A 1.3 kg battery pack, 100 mm wide, 90 mm long and 72 mm high, lies over the front castors of a home robot and needs a floor that keeps their rollers off it. With the centre line, the axle line (y to the back) and the chassis top as datum, the pack covers y −120 to −30, and four 9 mm spacers stand at (±62, −69.5) and (±62, −41.5), where M3 screws also clamp a strap's feet from above. The castors rise to 7 mm within x ±18 to ±43 and y −137 to −79, and the pack slides in from the front over the bed. One is fitted to each of 1,500 robots a year.

The spacers already lift the bed clear of the castors, so it needs no bends: a flat blank of DC01 steel, laser-cut and zinc plated.

It has the pack's own outline, 100 × 90 mm, so no corner hangs over a roller. A cross-piece, 136 × 44 mm, reaches out to the four screws, which pass 3.4 mm holes.

The sheet is 1.52 mm thick. Its underside lies 9 mm up, 2 mm above the castors, so sag is what counts. With the pack's whole 12.8 N at the middle of the 124 mm span, carried by the cross-piece alone, it sags 12.8 × 124³ / (48 × 206,000 × 12.9) = 0.19 mm. The pack's middle lies 19 mm ahead of the cross-piece's, which twists it and lowers the front edge by a little over 0.1 mm more. The smooth, flat top lets the pack slide in from the front without a lip to catch its sleeve. But the laser leaves a square front edge, sharp enough to slit the sleeve as the pack is pushed over it. So its upper corner is rounded to 0.5 mm before the bed is plated, and the rounding runs on round both front corners and along the sides to the cross-piece.

The model, in build123d:

```python
"""Battery bed. z = 0 is its underside, 9 mm above the chassis top; x and y run from the centre line and the axle line."""

from build123d import *

X = Vector(1, 0, 0)
Z = Vector(0, 0, 1)
SIDES = (1, -1)
CLEAR = {2: 2.4, 3: 3.4, 4: 4.5, 5: 5.5, 6: 6.2}
SHEET, STRAP_T = 3.04, 1.52  # 11 and 16 gauge, bent at an inside radius of one thickness; the sheet holds M3 over a full diameter
BATTERY_SIZE = (100, 90, 72)
BATTERY_Y = -75
BATTERY_BACK = BATTERY_Y + BATTERY_SIZE[1] / 2
STRAP_W, STRAP_SCREW_X, STRAP_SCREW_PITCH = 44, 62, 28
STRAP_Y = BATTERY_BACK - STRAP_T - 2 - STRAP_W / 2
EDGE_R = 0.5  # of the front's upper edge, which the pack's sleeve is pushed over; rounded before plating


def corners(w, h):
    return [(s * w / 2, t * h / 2) for s in SIDES for t in SIDES]


def holes(places, d):
    """Round holes in the sketch that is being drawn."""
    with Locations(*places):
        Circle(d / 2, mode=Mode.SUBTRACT)


def leg_place(at, heading, up, angle, t=SHEET):
    """Where a flange's sketch lies once it is bent."""
    return Pos(*at) * Rot(0, 0, heading) * Pos(0, -2 * t, (0.5 + 1.5 * up) * t) * Rot(angle * up, 0, 0) * Pos(0, -2 * t, -(0.5 + 1.5 * up) * t)


def folded(plate, flanges, t=SHEET):
    """A sheet piece: the plate from z = 0 to t, and its flanges."""
    with BuildPart() as piece:
        extrude(plate, amount=t, dir=Z)
        for flange in flanges:
            root = Pos(*flange.at, t / 2) * Rot(0, 0, flange.heading) * Pos(0, -2 * t, 0)
            bend = Solid.revolve(Face.make_rect(flange.width, t, Plane.XZ), flange.angle, Axis((0, 0, flange.up * 1.5 * t), X * flange.up))
            add([root * bend, leg_place(flange.at, flange.heading, flange.up, flange.angle, t) * folded(flange.sketch, flange.flanges, t)])
    return piece.part


def strap_screws():
    return [(x, STRAP_Y + y) for x, y in corners(2 * STRAP_SCREW_X, STRAP_SCREW_PITCH)]


def battery_bed_blank():
    """It shields the pack from the castors under it."""
    with BuildSketch() as bed:
        with Locations((0, BATTERY_Y)):
            RectangleRounded(*BATTERY_SIZE[:2], 3)
        with Locations((0, STRAP_Y)):
            RectangleRounded(2 * STRAP_SCREW_X + 12, STRAP_W, 3)
        holes(strap_screws(), CLEAR[3])
    return bed.sketch, []


with BuildPart() as rounded:
    add(folded(*battery_bed_blank(), STRAP_T))
    fillet(rounded.edges().group_by(Axis.Z)[-1].sort_by(Axis.Y)[0], EDGE_R)  # runs on round the front corners to the cross-piece

result = rounded.part
```
